A manipulator's turret turns on an upright post. This part keeps the turret from lifting off.

- The post is of stainless steel 316, 35 mm across, with an M10 thread in the middle of its flat top.
- The turret's upper bush has a plastic flange 47 mm across. Its top lies 0.2 mm below the post's top, and this play must remain.
- A lug on the turret starts 43 mm from the axis and sweeps round with it.
- Upward load: 0.51 kN, when the vehicle's thrusters pull on a clamped arm.
- Hoses pass close above, so nothing should stand up to catch them.
- It works in sea water and comes off whenever the bushes are changed.
- Yearly need: 24.

A plain disc is enough, since the post's own height sets the play. I make it 47 mm across to cover the whole bush flange. The ring outside the post then bears 510 N on about 770 mm², or 0.7 MPa, which a plastic flange carries easily. It also clears the lug by 19 mm.

The thickness comes from the screw. The countersink for an M10 head is 5.7 mm deep, so an 8 mm plate takes it flush and leaves 2.3 mm of straight hole below.

The disc is laser cut from 316, like the post, so the two don't corrode each other. Drilling and countersinking finish it, and tumbling takes off the sharp edges.

The model, in FreeCAD:

```python
"""King cap."""

import FreeCAD as App
import Part
from FreeCAD import Vector

SHELF_T = 8


def drill(d, depth):
    return Part.makeCylinder(d / 2, depth, Vector(0, 0, -depth))


def countersink(d, depth):
    """For an ISO 10642 screw."""
    hole = drill(d * 1.1, depth)
    head = Part.makeCone(d * 0.55, d * 1.12, d * 0.57, Vector(0, 0, -d * 0.57))
    return hole.fuse(head).removeSplitter()


piece = Part.makeCylinder(23.5, SHELF_T)
piece = piece.cut(countersink(10, SHELF_T).translated(Vector(0, 0, SHELF_T)))

result = piece.removeSplitter()
Part.show(result)
```
